Between an aircraft's wing and the thin belly of its pod sits a bridge piece, of which two are built a year. The datum is the middle of the wing's leading edge, on its flat underside. The wing is 175 mm in chord and held by four M4 screws at x = ±47, y = 23 and 155. The belly's edge lies 60 mm lower, 122 mm wide outside with a 1.5 mm wall. Covers with the pod's outline meet both ends, and a 4 mm frame stands in the belly from y = 166. Under the wing, centred at y = 55, hangs a metal flange of 60 x 30 mm; the key that turns beneath it reaches 10 mm down. At 3 g the pod pulls down with about 150 N. Leads drop from the wing to a circuit board below, whose screws at x = ±27, y = 14 and 82 are reached from above. A 19 x 13 mm rocker switch, an 8 mm charging jack and a 16 x 8 mm power socket must be reachable from outside.

A curved shell with thick seats, openings and a switch panel would take several formed and bonded pieces. Printed in ABS, standing on one end, it is a single part.

The shell is about 2.2 mm thick, under a flat 3 mm roof for the wing. Two arches 10 mm wide stand under the screw lines and lead the load into the sides. The battery in the nose draws the load forward, so the front two screws are reckoned to take it all, 150 / 2 = 75 N each. Heat-set M4 inserts 8 mm long hold it in the arches' thick shoulders: round a 5 mm insert the plastic sees 75 / (π x 5 x 8) = 0.6 N/mm². Lips reach 10 mm down inside the belly, stop 1 mm short of its frame and give a bond along both edges.

A roof opening of 72 x 118 mm clears the flange and its key, passes the wing leads and gives access to the board's rear screws. Two 7 mm holes admit the driver to the front ones. The switch and jack share a flat panel 2.4 mm thick on the right, and the power socket goes through the left side.

The part in CadQuery (millimetres):

```python
"""Saddle."""

import math
import cadquery as cq

CHORD = 175
WING_Z = 42  # the flat underside
WING_SCREW_X = 47
WING_SCREW_Y = (23, 155)
PARTING, SEAM = -18, 0.15
POD_HALF, POD_TOP, POD_FULLNESS = 61, 52, 5  # half width, top and fullness above the parting, constant under the wing
POD_WALL, PRINT_WALL, POD_DRAFT = 1.5, 1.8, 2
SADDLE_DECK, SADDLE_OPENING, SADDLE_LIP = 3, (72, 26, 150), 10
FRAME_YS = (-200, -8, 166)
BOARD_HOLES = (54, 68)
BOARD_Y = 48
ARMING_Y, ARMING_Z, JACK_Y = 120, 10, 92  # the arming plug on the left, the switch and its charging jack on the right
ROCKER_HOLE, JACK_HOLE, PANEL_T = (19.2, 12.9), 8.2, 2.4  # for a 19 x 13 rocker switch and a 5.5 x 2.1 jack


def tan(degrees):
    return math.tan(math.radians(degrees))


def inset_fullness(a, b, power, da, db):
    """The fullness of a section that is inset by da and db, so that its wall is as thick at the corners."""
    reach = lambda a, b: 2 * a * b / math.hypot(a, b)
    return -1 / math.log2((reach(a, b) * 2 ** (-1 / power) - (da + db) / 2) / reach(a - da, b - db))


def pod_back(wall, y0, y1, z0, z1):
    """The pod above the parting, a wall's thickness inside the skin, between two stations and two heights. Its sides lean in by the draft."""
    half, high = POD_HALF - wall, POD_TOP - wall - PARTING
    power = inset_fullness(POD_HALF, POD_TOP - PARTING, POD_FULLNESS, wall, wall)
    lean = tan(POD_DRAFT) * high
    turns = [k * math.pi / 400 for k in range(401)]
    rise = [abs(math.sin(t)) ** (2 / power) if 0 < k < 400 else 0 for k, t in enumerate(turns)]
    fine = [cq.Vector((half - lean * r) * math.copysign(abs(math.cos(t)) ** (2 / power), math.cos(t)), PARTING + high * r) for t, r in zip(turns, rise)]
    run = [0]
    for a, b in zip(fine, fine[1:]):
        run.append(run[-1] + (b - a).Length)
    points = [fine[0]]
    for k in range(1, 12):
        s = run[-1] * k / 12
        i = max(j for j, r in enumerate(run) if r <= s)
        points.append(fine[i] + (fine[i + 1] - fine[i]) * ((s - run[i]) / (run[i + 1] - run[i])))
    points.append(fine[-1])
    ways = [cq.Vector(-lean, way * high).normalized() * (run[-1] / 12) for way in (1, -1)]
    pod = (
        cq.Workplane("XZ", origin=(0, y1, 0))
        .spline(points, tangents=ways, parameters=list(range(13)), scale=False)
        .close()
        .extrude(y1 - y0)
    )
    layer = cq.Workplane(origin=(0, CHORD / 2, z0)).rect(140, 2 * CHORD).extrude(z1 - z0)
    return pod.intersect(layer)


RAIL_X = POD_HALF - POD_WALL - 0.45
SADDLE_PANEL = cq.Plane(origin=(-POD_HALF, 0, ARMING_Z), xDir=(0, 1, 0), normal=(-1, 0, 0))  # in reach from outside, also when the airframe is stowed


def make_saddle():
    """The pod's back under the wing. Its origin is 42 below the middle of the wing's leading edge on the flat underside; x points left, y aft and z up."""
    y0, y1 = 2 * SEAM, CHORD - 2 * SEAM
    underside = cq.Workplane(origin=(0, 0, WING_Z))

    body = pod_back(0, y0, y1, PARTING + SEAM, WING_Z)
    body = body.cut(pod_back(PRINT_WALL + 0.4, -1, y1 + 1, PARTING, WING_Z - SADDLE_DECK))

    arch_opening = (
        cq.Workplane("XZ", origin=(0, y1, 0))
        .polyline([(-56, PARTING - 1), (56, PARTING - 1), (41, WING_Z - 14), (36, WING_Z - 7), (-36, WING_Z - 7), (-41, WING_Z - 14)])
        .close()
        .extrude(y1)
    )
    for y in WING_SCREW_Y:
        body = body.union(pod_back(1, y - 5, y + 5, PARTING + SEAM, WING_Z - 1).cut(arch_opening))

    rail_end = FRAME_YS[2] - 1
    rail = (
        cq.Workplane("XZ", origin=(0, rail_end, 0))
        .polyline([
            (RAIL_X - 0.1, PARTING - SADDLE_LIP),
            (RAIL_X + 0.3, PARTING + SEAM),
            (RAIL_X + 1.5, PARTING + SEAM),
            (RAIL_X + 1.2, PARTING + 10),
            (RAIL_X - 2, PARTING + 6),
            (RAIL_X - 2, PARTING - SADDLE_LIP),
        ])
        .close()
        .extrude(rail_end - y0)
    )
    body = body.union(rail).union(rail.mirror("YZ"))

    body = (
        body.copyWorkplane(underside)
        .pushPoints([(s * WING_SCREW_X, y) for s in (1, -1) for y in WING_SCREW_Y])
        .cboreHole(4.4, 5, 8, depth=14)  # heat-set insert M4
    )

    width, front, back = SADDLE_OPENING[0], SADDLE_OPENING[1] + 4, SADDLE_OPENING[2] - 2
    body = body.cut(
        cq.Workplane(origin=(0, (front + back) / 2, WING_Z - 10))
        .rect(width, back - front)
        .extrude(10)
        .edges("|Z")
        .fillet(8)
    )
    body = (
        body.copyWorkplane(underside)
        .pushPoints([(s * BOARD_HOLES[0] / 2, BOARD_Y - BOARD_HOLES[1] / 2) for s in (-1, 1)])
        .hole(7, SADDLE_DECK + 1)  # for the driver
    )

    body = body.cut(cq.Workplane("YZ", origin=(50, ARMING_Y, ARMING_Z)).rect(16.2, 8.4).extrude(20))  # XT60 socket

    panel_y = (JACK_Y + ARMING_Y + 3) / 2
    length = ARMING_Y - JACK_Y
    body = body.union(
        cq.Workplane(SADDLE_PANEL)
        .center(panel_y, 0)
        .rect(length + 25, 19)
        .extrude(-PANEL_T - 1)
        .edges("|X")
        .fillet(3)
    )
    body = body.cut(
        cq.Workplane(SADDLE_PANEL)
        .workplane(offset=-PANEL_T)
        .center(panel_y, 0)
        .rect(length + 21, 16)
        .extrude(-3)
        .edges("|X")
        .fillet(2)
    )
    switch_holes = (
        cq.Workplane(SADDLE_PANEL)
        .workplane(offset=1)
        .center(ARMING_Y, 0)
        .rect(*ROCKER_HOLE)
        .center(JACK_Y - ARMING_Y, 0)
        .circle(JACK_HOLE / 2)
        .extrude(-PANEL_T - 4)
    )
    return body.cut(switch_holes)


result = make_saddle()
```
